Join a mower's plastic blade disc to the motor shaft above it, at 3,000 rpm and up to 0.14 N m, in wet grass. From the disc's upper face as zero, the 8 mm shaft comes down to −2.5 mm and has a flat, 3.5 mm from its axis, between +7 and +13 mm; the disc is 2.5 mm thick, with a 12.2 mm centre hole and three holes for M4 × 8 screws on a 22 mm circle, put in from below. A guard with a 31 mm hole is later passed over the part from below, screw heads under the motor begin at +23 mm, and 30,000 are made a year.

Running true matters most at 3,000 rpm, so the 8 mm bore, the disc's seat and a 12 mm spigot are all turned from bar in one set-up. The spigot is 2.5 mm long and centres the disc, which leaves its screws only to clamp.

The flange is 30 mm across, which passes the guard's hole, and 6 mm thick. An M4 × 8 screw reaches 5.5 mm into it past the disc.

Above it a 17 mm body rises to 17 mm. Its 4.5 mm wall holds an M4 set screw at +10 mm, in the middle of the shaft's flat. The torque of 0.14 N m is only 35 N at the shaft's surface. As the flat ends above and below, the screw also keeps the hub from dropping off.

Aluminium 6061-T6 takes threads that plastic would lose after repeated disc changes, and it doesn't rust. Drilling and tapping follow in a jig.

The part in CadQuery (millimetres):

```python
"""Hub."""

import cadquery as cq

HUB_PCD = 22
HUB_FLANGE, HUB_BODY, HUB_PILOT = (30, 6), (17, 17), (12, 2.5)  # diameter, length from the disc's face
HUB_BORE = 8
HUB_CHAMFER = 0.5
HUB_SCREW_Z = 10

(flange, flange_l), (body, body_l), (spigot, spigot_l), c = HUB_FLANGE, HUB_BODY, HUB_PILOT, HUB_CHAMFER
hub = (
    cq.Workplane("XZ")
    .polyline([
        (HUB_BORE / 2, -spigot_l), (spigot / 2 - c, -spigot_l), (spigot / 2, c - spigot_l), (spigot / 2, 0), (flange / 2, 0), (flange / 2, flange_l - c),
        (flange / 2 - c, flange_l), (body / 2, flange_l), (body / 2, body_l - c), (body / 2 - c, body_l), (HUB_BORE / 2 + c, body_l), (HUB_BORE / 2, body_l - c),
    ])
    .close()
    .revolve(360, (0, 0), (0, 1))
)
hub = hub.cut(cq.Workplane("XY").polarArray(HUB_PCD / 2, 60, 360, 3).circle(2).extrude(flange_l))  # M4
hub = hub.cut(cq.Workplane("YZ").center(0, HUB_SCREW_Z).circle(2).extrude(body))  # M4

result = hub
```
